Outer side wall of a turning hub motor wheel. Positions are z, outward from the tyre's middle plane.
- Wheel shell: bore 113 mm, face at z 21, six M4 threads on a 120 mm circle. An O-ring 109 x 2 seals the bore.
- Tyre: side wall at z 25, stepped for a lip up to 67.5 mm radius and 4 mm thick, which keeps the tyre on.
- Bearing 35 x 10 at z 15 to 25. It takes 283 N, and its outer ring turns.
- Cap: flange 60 mm, seated at z 30; spigot 34.92 mm down to z 26.4, with an O-ring; three M2.5 screws on a 54 mm circle.
- Fixed wiring reaches z 13 from the shaft out to radius 22, z 20 from there to radius 32, and z 26 from there to radius 50.5.
- The motor is hosed down, and must be opened for repair although the O-ring grips.
- 10,000 a year.

The wall rises to a drum, 110 mm across with its face at z 39, well clear of the wiring, and drops to a well whose floor at z 30 seats the cap. The shape suits die casting in A380 with 3 mm walls, turned at the fits.

The bearing's load crosses that step, so six ribs stiffen it on the inside. The bearing boss is bored 0.028 mm tight, since the outer ring turns under the load. A 1.2 mm shoulder stops the ring, and the cap's seat continues outward on the same axis.

The rim is the tyre's front lip, 67 mm in radius and 4 mm thick, with counterbores for the M4 heads. Two opposite screw holes are tapped M5 to jack the cover off. The O-ring groove, 109.7 mm in diameter, squeezes the cord by 17 %. Blind bosses take the cap's screws, so no thread lets water in.

The part in FreeCAD (millimetres):

```python
"""Cover."""

import math

import FreeCAD as App
import Part
from FreeCAD import Vector

TYRE_HALF = 25
LIP_R = 67
LIP_T = 4
RIM_Z = TYRE_HALF - LIP_T
DRUM_R = 55
DRUM_Z = 34
FACE_R = 51
FACE_Z = 39
RECESS_R = 34
WELL_R = 31
WELL_Z = 34.5
FLOOR_Z = 30
WALL = 3
COVER_SCREWS = 6
COVER_SCREW_R = 60
COVER_HOLE_D = 4.5
JACK_THREAD = (5, 0.8)  # two opposite holes are tapped under their screws' heads, to jack the cover off
COUNTERBORE_D = 8.2
COUNTERBORE_DEPTH = 1.6
PILOT_D = 113
PILOT_PLAY = 0.08
PILOT_END_Z = 14.8
COVER_GROOVE = (16.6, 2.65)  # from z, width
COVER_GROOVE_D = 109.7  # squeezes the cord by 17 %
FRONT_BOSS_R = 20.6
FRONT_BOSS_Z = 14.5
FRONT_STOP = (31, 1.2)  # bore and thickness of the bearing's shoulder
CAP_BOSS_D = 6
CAP_BOSS_Z = 22
RIBS = 6
RIB_T = 2.6
CAP_SCREWS = 3
CAP_SCREW_R = 27
CAP_SEAT_R = 17.5
M25_HOLE = (2.5, 0.45, 5, 6.3)
DRILL_POINT = 140
FRONT_BEARING = (17, 35, 10)  # 6003-2RS C3; a spring washer on the shaft presses its inner ring outward
FRONT_BEARING_Z = 15
BEARING_PRESS = 0.028  # N7: the outer rings turn under the load, and the aluminium grips them up to 88 C; C3 leaves the balls their play
FRONT_STOP_Z = FRONT_BEARING_Z + FRONT_BEARING[2]
FRONT_SEAT_R = (FRONT_BEARING[1] - BEARING_PRESS) / 2

ORIGIN = Vector(0, 0, 0)
AXIS_Z = Vector(0, 0, 1)


def slope(angle):
    return math.tan(math.radians(angle))


def contour(corners):
    """A face through corners (x, z), or (x, z, radius) where one is rounded."""
    points = [Vector(corner[0], 0, corner[1]) for corner in corners]
    bends = []
    for i, (x, z, *radius) in enumerate(corners):
        point = points[i]
        if radius:
            back = (points[i - 1] - point).normalize()
            ahead = (points[(i + 1) % len(points)] - point).normalize()
            half = back.getAngle(ahead) / 2
            reach = radius[0] / math.tan(half)
            middle = point + (back + ahead).normalize() * (radius[0] / math.sin(half) - radius[0])
            bends.append((point + back * reach, middle, point + ahead * reach))
        else:
            bends.append((point,))
    edges = []
    for i, bend in enumerate(bends):
        edges.append(Part.LineSegment(bends[i - 1][-1], bend[0]).toShape())
        if len(bend) == 3:
            edges.append(Part.Arc(*bend).toShape())
    return Part.Face(Part.Wire(edges))


def turned(corners):
    """The solid of revolution about Z."""
    return contour(corners).revolve(ORIGIN, AXIS_Z, 360)


def polar(shape, radius, count):
    """Copies of a shape, moved out by radius and spread evenly about Z."""
    moved = shape.translated(Vector(radius, 0, 0))
    return [moved.rotated(ORIGIN, AXIS_Z, i * 360 / count) for i in range(count)]


def rectangle(x, z, length, width):
    a, b = length / 2, width / 2
    return Part.makePolygon([Vector(x - a, -b, z), Vector(x + a, -b, z), Vector(x + a, b, z), Vector(x - a, b, z), Vector(x - a, -b, z)])


def slot(x, z, length, width):
    r = width / 2
    a = length / 2 - r
    return Part.Wire([
        Part.LineSegment(Vector(x - a, -r, z), Vector(x + a, -r, z)).toShape(),
        Part.Arc(Vector(x + a, -r, z), Vector(x + a + r, 0, z), Vector(x + a, r, z)).toShape(),
        Part.LineSegment(Vector(x + a, r, z), Vector(x - a, r, z)).toShape(),
        Part.Arc(Vector(x - a, r, z), Vector(x - a - r, 0, z), Vector(x - a, -r, z)).toShape(),
    ])


def drafted(outline, x, z, length, width, depth, taper):
    """A bar from z down by depth, narrowing by the taper on all sides."""
    inset = 2 * depth * slope(taper)
    return Part.makeLoft([outline(x, z, length, width), outline(x, z - depth, length - inset, width - inset)], True, True)


def tapped_hole(thread, pitch, tapped, drilled):
    """What drill and tap take away below z = 0."""
    core = (thread - pitch) / 2
    return turned([(0, 1), (thread / 2, 1), (thread / 2, -tapped), (core, -tapped), (core, -drilled), (0, -drilled - core / slope(DRILL_POINT / 2))])


COVER_INSIDE = [(FRONT_BOSS_R, FRONT_BOSS_Z, 0.8), (FRONT_BOSS_R + 0.6, FLOOR_Z - WALL, 1.5), (WELL_R + WALL - 0.3, FLOOR_Z - WALL, 2.5), (WELL_R + WALL, WELL_Z - 1, 3),
                (RECESS_R + 1.7, FACE_Z - WALL, 1.5), (FACE_R - 1.4, FACE_Z - WALL, 1.5), (DRUM_R - WALL, DRUM_Z - 1, 1.5), (DRUM_R - WALL + 0.7, PILOT_END_Z)]
COVER_OUTSIDE = [(DRUM_R + 0.3, TYRE_HALF, 0.5), (DRUM_R, DRUM_Z), (FACE_R, FACE_Z)]
PILOT_R = (PILOT_D - PILOT_PLAY) / 2
COVER_PILOT = [(PILOT_R - 0.4, PILOT_END_Z), (PILOT_R, PILOT_END_Z + 0.7), (PILOT_R, RIM_Z), (LIP_R - 0.4, RIM_Z), (LIP_R, RIM_Z + 0.4), (LIP_R, TYRE_HALF)]
COVER_RECESS = [(RECESS_R, FACE_Z), (WELL_R, WELL_Z), (WELL_R, FLOOR_Z), (CAP_SEAT_R + 0.4, FLOOR_Z), (CAP_SEAT_R, FLOOR_Z - 0.7),
                (CAP_SEAT_R, FRONT_STOP_Z + FRONT_STOP[1]), (FRONT_STOP[0] / 2, FRONT_STOP_Z + FRONT_STOP[1])]
COVER_BORE = [(FRONT_STOP[0] / 2, FRONT_STOP_Z), (FRONT_SEAT_R, FRONT_STOP_Z), (FRONT_SEAT_R, FRONT_BOSS_Z + 0.5), (FRONT_SEAT_R + 0.3, FRONT_BOSS_Z)]


def cover_body(section):
    """The cover turned from its section, with the ribs and screw bosses inside."""
    under = FLOOR_Z - WALL
    outer_rib = drafted(rectangle, 43, FACE_Z - 1, 22, RIB_T + 0.4, FACE_Z - 1 - (under + 2), 2.5)
    outer_rib = outer_rib.common(turned([(WELL_R + 1.5, under), (DRUM_R - 1.5, under), (DRUM_R - 1.5, DRUM_Z), (FACE_R - 0.5, FACE_Z - 1.5), (RECESS_R + 1, FACE_Z - 1.5), (WELL_R + 1.5, WELL_Z - 0.5)]))
    inner_rib = drafted(slot, 25, under + 1, 12, RIB_T, 4, 3)
    boss = turned([(0, CAP_BOSS_Z), (CAP_BOSS_D / 2, CAP_BOSS_Z, 0.8), (CAP_BOSS_D / 2 + 0.3, under + 1), (0, under + 1)])
    body = turned(section)
    body = body.multiFuse(polar(outer_rib, 0, RIBS) + polar(inner_rib, 0, RIBS)).removeSplitter()
    return body.multiFuse(polar(boss, CAP_SCREW_R, CAP_SCREWS)).removeSplitter()


cover = cover_body([*COVER_INSIDE, *COVER_PILOT, *COVER_OUTSIDE, *COVER_RECESS, *COVER_BORE])

groove_base = Vector(0, 0, COVER_GROOVE[0])
groove = Part.makeCylinder(PILOT_D / 2, COVER_GROOVE[1], groove_base).cut(Part.makeCylinder(COVER_GROOVE_D / 2, COVER_GROOVE[1], groove_base))
cover = cover.cut(groove)

screw_hole = Part.makeCylinder(COVER_HOLE_D / 2, LIP_T, Vector(0, 0, RIM_Z))
counterbore = Part.makeCylinder(COUNTERBORE_D / 2, COUNTERBORE_DEPTH, Vector(0, 0, TYRE_HALF - COUNTERBORE_DEPTH))
for tool in polar(screw_hole.fuse(counterbore), COVER_SCREW_R, COVER_SCREWS):
    cover = cover.cut(tool)

jack_hole = Part.makeCylinder(JACK_THREAD[0] / 2, LIP_T, Vector(0, 0, RIM_Z))
for tool in polar(jack_hole, COVER_SCREW_R, 2):
    cover = cover.cut(tool)

hole = tapped_hole(*M25_HOLE).translated(Vector(0, 0, FLOOR_Z))
for tool in polar(hole, CAP_SCREW_R, CAP_SCREWS):
    cover = cover.cut(tool)

result = cover.removeSplitter()
Part.show(result)
```
